An outdoor line terminal stands on the copper cap of a bushing, and this piece is its base. The cap's top is flat, Ø130, with four M10 threads on an 80 mm circle, 90° apart. Above stands an upright copper barrel, Ø50, with a Ø31.9 spigot underneath; it joins the base on the same axis.

The line pulls sideways with up to 500 N, 144 mm above the cap, and 1200 A passes down into the cap. The installer must be able to face the terminal in any of four directions. The bolts carry conical washers of Ø23. It stands in rain. Yearly need: 900.

A round flange with four equal holes gives the four directions by itself. It is turned from a slug of copper ETP, the same metal as its neighbours, and drilled 11 mm on the 80 mm circle.

At Ø108, each Ø23 washer sits fully on the face, inside the 2 mm rounding of the upper edge, and clears the barrel by 3.5 mm. The bore is 32 mm, which leaves a thin brazing gap round the spigot.

The pull makes 500 × 0.144 = 72 N m, or about 0.9 kN on the most loaded bolt. At 10 mm thick, a 40 mm wide strip beside the barrel sees about 20 MPa, which copper softened by brazing can bear. Current crosses π × 50 × 10 = 1570 mm² under the barrel's edge, at under 1 A/mm². The foot is tinned after brazing, so heat doesn't spoil the coat.

CAD program (CadQuery, mm):

```python
"""Terminal foot. Brazed to the barrel and bolted on the cap, in any of four positions."""

import cadquery as cq

CLEAR = {4: 4.5, 5: 5.5, 6: 6.6, 8: 9, 10: 11, 12: 13.5, 16: 17.5}
FOOT_D = 108
FOOT_T = 10
FOOT_BOLTS = [(40, 0), (0, 40), (-40, 0), (0, -40)]
BARREL_SPIGOT = 32

piece = (
    cq.Workplane("XY")
    .circle(FOOT_D / 2)
    .circle(BARREL_SPIGOT / 2)
    .extrude(FOOT_T)
    .faces(">Z")
    .edges(cq.selectors.RadiusNthSelector(-1))
    .fillet(2)
    .faces(">Z")
    .workplane(origin=(0, 0, 0))
    .pushPoints(FOOT_BOLTS)
    .hole(CLEAR[10])
)

result = piece
```
